One half of a reversing gear pump, holding its valves. Origin: drive shaft axis on the joint face; x toward the motor, z up, in mm.

- Other half: 4 mm dowels at y ±26, z 14; M5 screws at y ±11, z 28 and y ±22, z −14. Its oil pockets span |y| 1.5 to 13.5 at z 7.
- Gears: module 1, 14 teeth, 25° pressure angle; shafts at z 0 and 14. Their 6 mm journals have 0.03 play and run in 8 × 8 bushes.
- Suction balls: 5 mm, at y ±12.5, z −5, sprung from the other half.
- Shuttle spool: 7.98 diameter, 30 long, along y, travel ±2.7, lands 3.6 to 7 from its middle. Pressed seats, 10 × 5, have edges at y ±17; a sprung 6 mm ball closes each, and M12 × 1.5 plugs close the cavities behind the balls.
- Three G1/4 unions on top, 19 mm hexagons.

62 bar either way, 2.5 L/min, salt air. 600 a year.

Alignment with the other half comes first: the journals have only 0.03 mm of play. Dowel holes and bush seats are cut from the joint face in one set-up, within 0.015 mm. The body is milled from 6061-T6 bar, 37 × 66 × 63 mm, and every passage is a drilling.

The spool's bore runs across at x −23 in one 8 mm reamed pass between the seats, so both lands stay guided over their travel. From each oil pocket a 5 mm hole feeds the bore's end, and a 2.5 mm hole meets the spool's land, which opens it to the reservoir port in the middle.

Each bush stops 0.3 mm under the face, leaving a 1.5 mm sealing land below the tooth roots. Two relief grooves, 2.6 mm apart, free oil trapped in the mesh. An O-ring groove surrounds the gears and the suction valves. The ports are 22 mm apart, just enough for 19 mm hexagons, 21.9 over their corners.

The model, in build123d:

```python
"""Valve body."""

from collections import namedtuple
from math import cos, pi, radians, tan
from build123d import *

X, Y, Z = Vector(1, 0, 0), Vector(0, 1, 0), Vector(0, 0, 1)
Thread = namedtuple("Thread", "d pitch core")
M12F = Thread(12, 1.5, 10.5)
M8F = Thread(8, 1, 7)
G14 = Thread(13.157, 1.337, 11.8)  # G1/4, ISO 228
DRILL_POINT, SEAL_LEAD = 140, 20  # degrees: a drill's point, and a lead-in cone for O-rings, which no hole here has
Step = namedtuple("Step", "kind d depth pitch start", defaults=[0, 0])
Holes = namedtuple("Holes", "name mouths along steps")


def drilled(d, depth):
    return [Step("drill", d, depth)]


def flat_bottomed(d, depth):
    return [Step("flat", d, depth)]


def sunk(d, start=0):
    """A countersink, or on a large bore a chamfer."""
    return [Step("sink", d, start + (d / 2 if d < 15 else 2), start=start)]


def reamed(d, depth):
    return drilled(d - 0.2, depth + 0.6) + [Step("ream", d, depth)]


def bored(d, depth):
    return flat_bottomed(round(d - 0.4, 1), depth) + [Step("bore", d, depth)]


def tapped(thread, depth, drill_depth=None):
    core = drilled(thread.core, drill_depth or depth + 3 * thread.pitch)
    return core + sunk(thread.d + 0.4) + [Step("tap", thread.d, depth, thread.pitch)]


PORT = tapped(G14, 12, 15)
TAPER_PLUG_L = 8  # DIN 906 M8 x 1, flush and with thread sealant: they close drillings of the reservoir line only
TAPER_PORT = tapped(M8F, TAPER_PLUG_L + 1.5, TAPER_PLUG_L + 3.5)
SEAT_OD = 10
SEAT_L = 5
MODULE = 1
TEETH = 14
PRESSURE_ANGLE = 25
CENTRES = MODULE * TEETH
BUSH_OD = 8
BUSH_L = 8
SHAFT_DRAIN_D = 2.5
BUSH_SUNK = 0.3
BUSH_MOUTH = 8.5
TRAP_LAND, TRAP_W, TRAP_DEPTH, TRAP_R, TRAP_TO = round(pi * MODULE * cos(radians(PRESSURE_ANGLE))**2, 1), 3.2, 1, 1, 9
BODY_L, BODY_W, BODY_TOP, BODY_BOTTOM, BODY_EDGE = 37, 66, 41, -22, 2
VALVE_X, VALVE_Z, PORT_PITCH = -23, 10, 22
FACE_GROOVE = (39.4, 43.6, 1.2)  # O-ring 40 x 1.5: inner, outer, deep
CASE_SEAL_Z = 4.5
SHUTTLE_D = 8
LOCK_SEAT_Y = 17
SPILL_Y, SPILL_D, GEAR_PORT_Y, GEAR_PORT_Z = 5.5, 2.5, 10, CENTRES / 2 + 1
SUCTION_AT = (12.5, -5)
SUCTION_SEAT_D = 3.5
SUCTION_DEPTH = 5
BODY_SCREWS, BODY_SINK = [(-11, 28), (11, 28), (-22, -14), (22, -14)], 5.5
DOWELS = [(-26, 14), (26, 14)]
SUCTIONS = [(side * SUCTION_AT[0], SUCTION_AT[1]) for side in (1, -1)]
LOCK_DEPTH = BODY_W / 2 - LOCK_SEAT_Y
LOCK_CAVITY = tapped(M12F, 12, LOCK_DEPTH - 1.5) + bored(SEAT_OD, LOCK_DEPTH + SEAT_L) + sunk(SHUTTLE_D + 0.4, LOCK_DEPTH + SEAT_L)
BUSH_SEAT = bored(BUSH_OD, BUSH_SUNK + BUSH_L) + sunk(BUSH_MOUTH)
BODY_HOLES = [  # all drillings
    Holes("ports A and B", [(VALVE_X, y, BODY_TOP) for y in (PORT_PITCH, -PORT_PITCH)], -Z, PORT + drilled(5, BODY_TOP - VALVE_Z)),
    Holes("port T", [(VALVE_X, 0, BODY_TOP)], -Z, PORT + drilled(4, BODY_TOP - SUCTION_AT[1])),
    Holes("lock valve B and shuttle bore", [(VALVE_X, -BODY_W / 2, VALVE_Z)], Y, LOCK_CAVITY + reamed(SHUTTLE_D, BODY_W / 2 + LOCK_SEAT_Y - SEAT_L + 2)),
    Holes("lock valve A", [(VALVE_X, BODY_W / 2, VALVE_Z)], -Y, LOCK_CAVITY),
    Holes("suction gallery", [(VALVE_X, BODY_W / 2, SUCTION_AT[1])], -Y, TAPER_PORT + drilled(5, BODY_W / 2 + SUCTION_AT[0] + 1)),
    Holes("drive bush", [(0, 0, 0)], -X, BUSH_SEAT + drilled(SHAFT_DRAIN_D, -VALVE_X)),
    Holes("idler bush", [(0, 0, CENTRES)], -X, BUSH_SEAT),
    Holes("idler drain", [(-BUSH_SUNK - BUSH_L, 0, CENTRES + 2.5)], -X, drilled(SHAFT_DRAIN_D, -VALVE_X - BUSH_SUNK - BUSH_L)),
    Holes("gear ports", [(0, y, GEAR_PORT_Z) for y in (GEAR_PORT_Y, -GEAR_PORT_Y)], -X, drilled(5, -VALVE_X)),
    Holes("spill holes", [(0, y, GEAR_PORT_Z) for y in (SPILL_Y, -SPILL_Y)], -X, drilled(SPILL_D, -VALVE_X)),
    Holes("suction valves", [(0, y, z) for y, z in SUCTIONS], -X, flat_bottomed(6.5, SUCTION_DEPTH) + drilled(SUCTION_SEAT_D, -VALVE_X)),
    Holes("dowels", [(0, y, z) for y, z in DOWELS], -X, reamed(4, 6.5) + sunk(4.6)),
    Holes("body screws", [(-BODY_L, y, z) for y, z in BODY_SCREWS], X, flat_bottomed(9.5, BODY_SINK) + drilled(5.5, BODY_L + 0.5)),
]


def hole_section(steps):
    """The half section of a stepped hole that runs along Z from z = 0."""
    with BuildSketch(Plane.XZ) as section:
        for kind, d, depth, _, start in steps:
            point = d / 2 / tan(radians(DRILL_POINT / 2)) if kind == "drill" else 0
            mouth, rim = start if kind == "groove" else -0.5, start if kind in ("sink", "lead") else depth
            throat = d / 2 - (depth - rim) * (tan(radians(SEAL_LEAD)) if kind == "lead" else 1)
            Polygon((0, mouth), (d / 2, mouth), (d / 2, rim), *[(throat, depth)] * (0.01 < throat < d / 2), (0, depth + point), align=None)
    return section.sketch


def cut_holes(table):
    for holes in table:
        section = hole_section(holes.steps)
        for mouth in holes.mouths:
            revolve(Plane(mouth, z_dir=holes.along) * section, Axis(mouth, holes.along), mode=Mode.SUBTRACT)


def trap_outline():
    """The two relief grooves beside the mesh."""
    with BuildSketch(Plane.YZ) as outline:
        with Locations(*[(side * (TRAP_LAND / 2 + TRAP_TO) / 2, CENTRES / 2) for side in (-1, 1)]):
            RectangleRounded(TRAP_TO - TRAP_LAND / 2, TRAP_W, TRAP_R)
    return outline.sketch


inner, outer, deep = FACE_GROOVE
with BuildPart() as part:
    with BuildSketch(Plane.YZ):
        with Locations((0, (BODY_TOP + BODY_BOTTOM) / 2)):
            Rectangle(BODY_W, BODY_TOP - BODY_BOTTOM)
    extrude(amount=-BODY_L)
    with BuildSketch(Plane.YZ):
        with Locations((0, CASE_SEAL_Z)):
            Circle(outer / 2)
            Circle(inner / 2, mode=Mode.SUBTRACT)
    extrude(amount=-deep, mode=Mode.SUBTRACT)
    chamfer(part.edges().group_by(Axis.X)[0], BODY_EDGE)
    cut_holes(BODY_HOLES)
    extrude(trap_outline(), TRAP_DEPTH, dir=-X, mode=Mode.SUBTRACT)

result = part.part
```
